On a pair of rimless eyeglasses, each nose rest hangs on an arm behind the bridge. The datum is the arm's start; y runs back along its first stretch, and x runs downward, square to y.

- It starts on the flat end of a 1.2 mm steel stud, which faces along y.
- It ends at x = 7.1, y = 9.85, on the flat top of a small steel box that holds the rest. It must arrive square to that top, heading 80° away from y toward x.
- A lens edge stands about 1.3 mm to one side of the y axis over the first 3 mm. The arm must not touch it.
- The nose may push with 1 N across the plane of x and y, at x = 8.9, y = 10.2, without lasting bend.
- An optician must be able to adjust the arm with pliers.
- Gold colour, near skin and sweat.
- The yearly need is 100,000.

Both ends lie in one plane, so a single bend in a round wire does the job, and pliers can adjust it in any direction. I use stainless 304 wire, 1.0 mm thick, which leaves about 0.8 mm to the lens edge.

At the start, the 1 N push bends the wire with 10.2 N·mm and twists it with 8.9 N·mm. That is 104 MPa in bending and 45 MPa in shear, or about 130 MPa combined. Even soft 304 yields at about 200 MPa.

The wire runs 8.6 mm back and 7.2 mm down, measured to the corner, and turns through 80° at a centre-line radius of 2 mm. The inside radius of 1.5 mm is more than one wire diameter, which is gentle on the wire. An automatic bender cuts and forms it in one cycle. Both ends are cut square for resistance butt welding to stud and box. This needs no socket, but the weld carries all the load. Gold plating comes after welding.

CAD program (CadQuery, mm):

```python
"""Pad arm."""

import math

import cadquery as cq

ARM_D = 1
ARM_BACK = 8.6
ARM_DIP = 10
ARM_DROP, ARM_R = 7.2, 2

dip = math.radians(ARM_DIP)
ARM_FOOT = (ARM_DROP * math.cos(dip), ARM_BACK + ARM_DROP * math.sin(dip))

# distance from the corner to each end of the bend
setback = ARM_R * math.tan(math.radians(90 - ARM_DIP) / 2)

path = (
    cq.Workplane("XY")
    .moveTo(0, 0)
    .lineTo(0, ARM_BACK - setback)
    .tangentArcPoint(
        (setback * math.cos(dip), ARM_BACK + setback * math.sin(dip)),
        relative=False,
    )
    .lineTo(*ARM_FOOT)
)

arm = cq.Workplane("XZ").circle(ARM_D / 2).sweep(path)

result = arm
```
